- Turns a patient's forearm frame, slowly and in both directions. Positions are x in mm from the machine's middle.
- Potentiometer: its 6 mm shaft with a flat enters from the inner end and reaches x = -5.
- Limit cam: x = -5 to 1, with a 14 mm square hole that has one corner cut. A DIN 6799 clip of size 12 keeps it on.
- Bearings 6004 (bore 20): x = 6 to 18 and 66 to 78. A loose spacer fills x = 18 to 26.
- Worm wheel: x = 26 to 58, bore 22, 6 mm keyway.
- Frame hub: x = 84 to 109, bore tapering 1:10 from 19.5 mm, 6 mm keyway. A cap with an M6 thread draws it on.
- Load: 33 N m at most, reversing, with up to 147 N across the shaft at x = 171.
- Yearly quantity 400. Greased inside, wiped outside.

Strength is not the limit. Even the 14.4 mm core left beside the hub's keyseat sees only 33,000 / 586 = 56 MPa of shear from the torque. The bearings and the wheel set the diameters. I turn the shaft from 42CrMo4, mill the flats and keyseats, and grind the seats.

A collar 26 mm across, from x = 58 to 66, locates everything: the wheel, spacer and inner bearing stack up on one side, and the outer bearing sits on the other. The bearing journals are 20.01 mm for a press fit.

The torque reverses, so the hub sits on a 1:10 taper without play, with a key as backup. An M6 stud at the end takes the cap.

The cam's seat is a 13.9 mm square with one corner cut, so the cam goes on at one angle only. Turned over it would still fit, with its arm in the wrong place, so its stop pin must point toward the bearings. The inner end has a 6.1 mm hole for the potentiometer and an M3 thread for its set screw.

The model, in FreeCAD:

```python
"""Output shaft. It lies along z, and z is the brief's x, from the machine's middle."""

from math import sqrt
import FreeCAD as App
import Part
from FreeCAD import Vector

X = Vector(1, 0, 0)
Z = Vector(0, 0, 1)
LEAD_IN = 0.5
POINT = 0.3  # height of a drill's point, as a share of its diameter
GEAR_X = 36
GEAR_W = 20
GEAR_BORE = 22
GEAR_HUB_L = 12
MAIN_BEARING = (20, 42, 12, 27)
OUTER_BEARING_X = 66
MAIN_JOURNAL = MAIN_BEARING[0] + 0.01
KEY, WHEEL_KEY, KEY_DEPTH = (6, 18), (6, 28), 3.5  # DIN 6885 A
CAM_X = -5
CAM_T = 6
CAM_SEAT_D = 18
CAM_SQUARE = 14
CAM_CORNER, CAM_PLAY = 7.6, 0.1  # one corner of the square is cut off, so that the cam, right face inward, fits at one angle only
TAIL_X = -17
TAIL_D = 13.8
CLIP_GROOVE = (12, 1.35)
POT_SCREW_X = -12
NOSE_END = 83
HUB_X = 84
HUB_T = 25
HUB_TAPER = 1 / 10


def stepped(start, *steps):
    """A turned outline as (diameter, z), from (diameter, z it ends at[, chamfer at its start, at its end]); corners that stand out are chamfered."""
    points = []
    for k, (d, end, *own) in enumerate(steps):
        proud = [not 0 <= j < len(steps) or d - steps[j][0] > 2 * LEAD_IN for j in (k - 1, k + 1)]
        a, b = own or [LEAD_IN * p for p in proud]
        points += [(d - 2 * a, start), (d, start + a)] if a else [(d, start)]
        points += [(d, end - b), (d - 2 * b, end)] if b else [(d, end)]
        start = end
    return points


def revolved(outside):
    """Revolves the section between an outline and the z axis about z."""
    points = [(0, outside[0][1])] + list(outside) + [(0, outside[-1][1])]
    points = [Vector(d / 2, 0, z) for d, z in points]
    section = Part.Face(Part.makePolygon(points + points[:1]))
    return section.revolve(Vector(0, 0, 0), Z, 360)


def keyseat(d, z, size, depth):
    """A keyseat for a parallel key, in the +x side of a shaft along z."""
    x, r = d / 2 - depth, size[0] / 2
    low, high = z - size[1] / 2 + r, z + size[1] / 2 - r
    a, b, c, e = Vector(x, -r, low), Vector(x, -r, high), Vector(x, r, high), Vector(x, r, low)
    seat = Part.Wire([
        Part.LineSegment(a, b).toShape(),
        Part.Arc(b, Vector(x, 0, high + r), c).toShape(),
        Part.LineSegment(c, e).toShape(),
        Part.Arc(e, Vector(x, 0, low - r), a).toShape(),
    ])
    return Part.Face(seat).extrude(X * (depth + 1))


WHEEL_HUB_END = GEAR_W / 2 + GEAR_HUB_L


def taper_d(x):
    """The diameter of the hub's seat, from the end of the outer journal on."""
    return MAIN_JOURNAL - 0.4 - (x - NOSE_END) * HUB_TAPER


def cam_square(play=0):
    side, corner = (CAM_SQUARE - play) / 2, sqrt(2) * (CAM_CORNER - play / 2)
    return [(side, corner - side), (corner - side, side), (-side, side), (-side, -side), (side, -side)]


HUB_END, STUD_D, STUD_L = HUB_X + HUB_T, 6, 7
TAPER_END, HUB_KEY_X, WHEEL_SEAT_END = HUB_END - 3, HUB_X + 11, GEAR_X + WHEEL_HUB_END
SHAFT_OUTSIDE = (stepped(TAIL_X, (TAIL_D, CAM_X - CLIP_GROOVE[1], LEAD_IN, 0), (CLIP_GROOVE[0], CAM_X),
                         (CAM_SEAT_D - 0.1, CAM_X + CAM_T), (MAIN_JOURNAL, GEAR_X - GEAR_W / 2 + 0.5), (GEAR_BORE - 0.02, WHEEL_SEAT_END),
                         (26, OUTER_BEARING_X), (MAIN_JOURNAL, NOSE_END, 0, 0.2))
                 + [(taper_d(TAPER_END - LEAD_IN), TAPER_END - LEAD_IN), (taper_d(TAPER_END) - 2 * LEAD_IN, TAPER_END)]
                 + stepped(TAPER_END, (STUD_D, HUB_END + STUD_L, 0, 0.6)))
SHAFT_POT_HOLE = (6.1, 13)  # diameter, depth
SHAFT_SET_HOLE = 3  # M3, from the side into the pot's hole
SHAFT_KEYS = [(GEAR_BORE, GEAR_X + GEAR_HUB_L / 2 + 0.5, WHEEL_KEY), (taper_d(HUB_KEY_X), HUB_KEY_X, KEY)]

shaft = revolved(SHAFT_OUTSIDE)
for d, z, size in SHAFT_KEYS:
    shaft = shaft.cut(keyseat(d, z, size, KEY_DEPTH))

corners = [Vector(x, y, CAM_X) for x, y in cam_square(CAM_PLAY)]
square = Part.Face(Part.makePolygon(corners + corners[:1])).extrude(Z * CAM_T)
shaft = shaft.cut(Part.makeCylinder(CAM_SEAT_D, CAM_T, Vector(0, 0, CAM_X)).cut(square))

d, depth = SHAFT_POT_HOLE
pot_hole = Part.makeCylinder(d / 2, depth, Vector(0, 0, TAIL_X)).fuse(
    Part.makeCone(d / 2, 0, POINT * d, Vector(0, 0, TAIL_X + depth)))
shaft = shaft.cut(pot_hole)
shaft = shaft.cut(Part.makeCylinder(SHAFT_SET_HOLE / 2, TAIL_D / 2, Vector(TAIL_D / 2, 0, POT_SCREW_X), X * -1))

result = shaft.removeSplitter()
Part.show(result)
```
